- Anchors the foot of a gear pin in the moulded deck of a small gearbox.
- Deck: glass-filled nylon, 2.0 mm thick at this place. Datum is its upper face.
- Pin: hardened steel, ground to 2.0 mm, standing upright and pressed in from above. It must neither turn nor lift.
- A gear turns on the pin. Its underside runs 0.4 mm above the datum and needs a thrust face 0.1 mm below it.
- Sideways load at the pin's foot: up to 125 N at stall.
- Nothing may stand out under the deck.
- Greased; 30,000 a year.

Set straight into the nylon, a 2 mm pin would press on 2 × 2.0 mm with 31 MPa at stall. A shank of 3.6 mm brings that down to 18 MPa, so a metal bush is worth its cost. It is turned from free-cutting brass bar, with a knurled shank that holds in the plastic.

The bush is 2.2 mm long. Its flange, 4.6 mm across and 0.3 thick, rests on the deck, stops the bush at the right depth and serves as the gear's thrust face. The shank below it is 1.9 mm long and ends 0.1 mm short of the deck's underside.

The bore is 1.98 mm, 0.02 mm under the pin, and is countersunk at the top to start the pin straight. A 0.3 mm chamfer at the foot does the same for the bush.

The model, in CadQuery:

```python
"""Deck bush. z = 0 is the thrust face, 0.3 mm above the deck's upper face; the shank points down."""

import cadquery as cq

LEAD_IN = 0.3
PIN_D = 2
PIN_SEAT_D = PIN_D - 0.02
BUSH_D = 3.6
DECK_BUSH_L = 2.2
BUSH_FLANGE_D = 4.6
BUSH_FLANGE_T = 0.3
length = DECK_BUSH_L
bore = PIN_SEAT_D

shank = (
    cq.Workplane("XY")
    .circle(BUSH_D / 2)
    .extrude(-length)
    .faces("<Z")
    .edges()
    .chamfer(LEAD_IN)
)
flange = cq.Workplane("XY").circle(BUSH_FLANGE_D / 2).extrude(-BUSH_FLANGE_T)

result = (
    shank.union(flange)
    .faces(">Z")
    .workplane(origin=(0, 0, 0))
    .cskHole(bore, bore + 2 * LEAD_IN, 90)
)
```
